A suction blower spinning at 60,000 rpm stands on the floor of a cleaning robot, and its whine must not get into the chassis. Its ears already float on soft mounts. What is missing is the seat under its motor.

Datum: the chassis floor, on the blower's axis.
- The motor's can is 42 mm in diameter with a flat underside 2 mm above the floor.
- Round it the chassis has a ring, 48 mm inside and 6.5 mm high, with a fillet of 0.8 mm at its foot.
- Two ribs of the floor, 2.6 mm wide and 10 mm high, run into the ring from outside. Their round ends stand 0.7 and 0.3 mm inside it.

The blower weighs 220 g. It gets warm, and the robot tilts and bumps over sills, so the can must not touch the ring. The seat is dropped in before the blower and stays without fixing. We build 300,000 robots a year, with one seat each.

The can and the ring leave 3 mm all round and 2 mm below, and I fill both with one soft cup of EPDM sponge. EPDM suits it, because it stands warmth and keeps its spring. The cup is foamed in a mould that parts at the rim.

Its wall is as high as the ring, 6.5 mm, so the ring never faces the can directly. The two rib ends dent the wall by 0.7 mm at most, which leaves 2.3 mm of sponge before the can. Above the rim they stand bare, 2.4 mm from the can. The inside narrows slightly, from 42 mm at the rim to 41.8 at the bottom, and so holds the can without play. A bevel of 0.8 mm at the outer foot clears the ring's fillet; without it the cup would ride up and not sit flat.

The floor has a 24 mm hole in the middle. The ring of sponge that remains carries at most 2.2 N of weight on about 920 mm², only 2.4 kPa, so it is hardly squeezed. That alone does not make it soft to vibration. Solid EPDM of 50 Shore A has a modulus of about 2.2 MPa, but a layer 2 mm thick can bulge only at its edges, and acts like one of 16 MPa. Its stiffness is then 16 × 920 / 2 ≈ 7400 N/mm, and 220 g on it resonates at about 920 Hz, while the blower turns at 1000 Hz.

In solid rubber the cup would therefore pass the whine on, or even strengthen it. So I have it moulded in EPDM sponge with a modulus of at most 0.5 MPa, whose cells give way where solid rubber has to bulge. That gives 230 N/mm and about 160 Hz, far below the blower, and the weight squeezes it by only 0.01 mm. Sideways the can bears on 42 × 4.5 mm of the 3 mm wall, at about 30 N/mm. A knock of 5 g, or 11 N, then moves it by 0.4 mm, and it stays off the ring.

The part in CadQuery (millimetres):

```python
"""Blower cradle. A cup of EPDM sponge, of at most 0.5 MPa, that keeps the motor's noise from the chassis. The chassis floor is at z = 21, and z is the blower's axis."""

import cadquery as cq

FOOT = 0.8
FLOOR = 21
BLOWER_Z = (23, 54)
CRADLE_R = 24

# A profile (r, z) revolved about z.
cup = (
    cq.Workplane("XZ")
    .polyline([
        (12, FLOOR),
        (CRADLE_R - FOOT, FLOOR),
        (CRADLE_R, FLOOR + FOOT),
        (CRADLE_R + 0.1, FLOOR + 6.5),
        (21, FLOOR + 6.5),
        (20.9, BLOWER_Z[0]),
        (12, BLOWER_Z[0]),
    ])
    .close()
    .revolve(360, (0, 0, 0), (0, 1, 0))
)

result = cup
```
